This is the roof skin of a toy off-road buggy. It covers the top of a tube frame and should look like a real metal panel with a sun visor.

Datum: the middle of the front screw line, on the screw seats; y aft, z up, in mm.

- Four flat seats, 4.2 mm across, at x ±29, y 0 and 40.4, for 2 mm tapping screws with heads 3.8 mm across.
- Frame tubes 3 mm thick, their centres 2.2 below the seats: across the car at y −4.3 and 44.2, and along it at x ±32.8. The roof must cover the cross tubes, and must not stand out past the side tubes.
- The windscreen frame falls away forward from the front tube at 52° to the horizontal. The visor must stay clear above it.
- Load: the overturned car, 6.5 N, on the middle.
- Children handle it, so no sharp edges.
- 100,000 a year.

A real metal look at this volume points to stamped sheet, so I take 0.7 mm 5052-H32 and run it through a progressive die. It bends without cracking at an inside radius of 2 mm. Tumbling takes the burr off, and black paint follows.

The sheet is 65 mm wide, which ends it just inside the side tubes' centres. It runs from the bend, 5.1 mm ahead of the front screws, to 5.8 mm behind the rear ones. The visor drops at 35°, flatter than the windscreen frame, so it clears it. Past the bend it is 9.6 mm long in the middle and fades to 1.2 mm at the sides.

With 6.5 N in the middle of the 58 mm span, the moment is 94 N mm. Over the 51 mm length that is about 22 MPa, far below yield.

The screw holes are 2.3 mm and keep 2.3 mm of metal to the edge. Ten narrow slots decorate the sides and front. The nearest ends 2.1 mm from the bend, so its shape needs a look on the first strip.

The model, in CadQuery:

```python
"""Roof. The origin lies 16.2 mm aft of the front screw line and 67.2 mm below the screw seats; y aft, z up."""

import cadquery as cq

SMALL_CLEAR = 2.3
SHEET = 0.7
ROOF_Z = 67.2
ROOF_X, ROOF_Y, VISOR_L, VISOR_TIP, VISOR_ANGLE, BEND_R = 32.5, (-21.3, 30), 10, 1.2, 35, 2
ROOF_SCREWS = [(x, y) for x in (-29, 29) for y in (-16.2, 24.2)]

VISOR_PLAN = [(ROOF_X, 0), (-ROOF_X, 0), (-ROOF_X, -VISOR_TIP), (0, -VISOR_L), (ROOF_X, -VISOR_TIP)]
# centres, distance between the end centres, width
ROOF_SLOTS = [
    ([(x, y) for x in (-29.5, 29.5) for y in (13.5, 5, -3.5)], 3, 1.4),
    ([(x, -13.5) for x in (-24.6, 24.6)], 5, 1.3),
    ([(x, -14.25) for x in (-21.4, 21.4)], 8.5, 1.3),
]

axis = (0, ROOF_Y[0], ROOF_Z - BEND_R)

roof = (
    cq.Workplane("XY", origin=(0, ROOF_Y[0], ROOF_Z))
    .box(2 * ROOF_X, ROOF_Y[1] - ROOF_Y[0], SHEET, centered=(True, False, False))
    .edges("|Z and >Y")
    .fillet(3)
)

bend = (
    cq.Workplane("XZ", origin=axis)
    .moveTo(0, BEND_R + SHEET / 2)
    .rect(2 * ROOF_X, SHEET)
    .revolve(VISOR_ANGLE, (0, 0, 0), (1, 0, 0))
)

visor = (
    cq.Workplane("XY", origin=(0, 0, BEND_R))
    .polyline(VISOR_PLAN)
    .close()
    .extrude(SHEET)
    .edges("|Z and (not <Y) and (not >Y)")
    .fillet(0.8)
    .edges("|Z and <Y")
    .fillet(10)
    .rotate((0, 0, 0), (1, 0, 0), VISOR_ANGLE)
    .translate(axis)
)

roof = roof.union(bend).union(visor)

seat = cq.Workplane("XY", origin=(0, 0, ROOF_Z))
for centres, length, width in ROOF_SLOTS:
    roof = roof.cut(seat.pushPoints(centres).slot2D(length + width, width, 90).extrude(SHEET))
roof = roof.cut(seat.pushPoints(ROOF_SCREWS).circle(SMALL_CLEAR / 2).extrude(SHEET))

result = roof
```
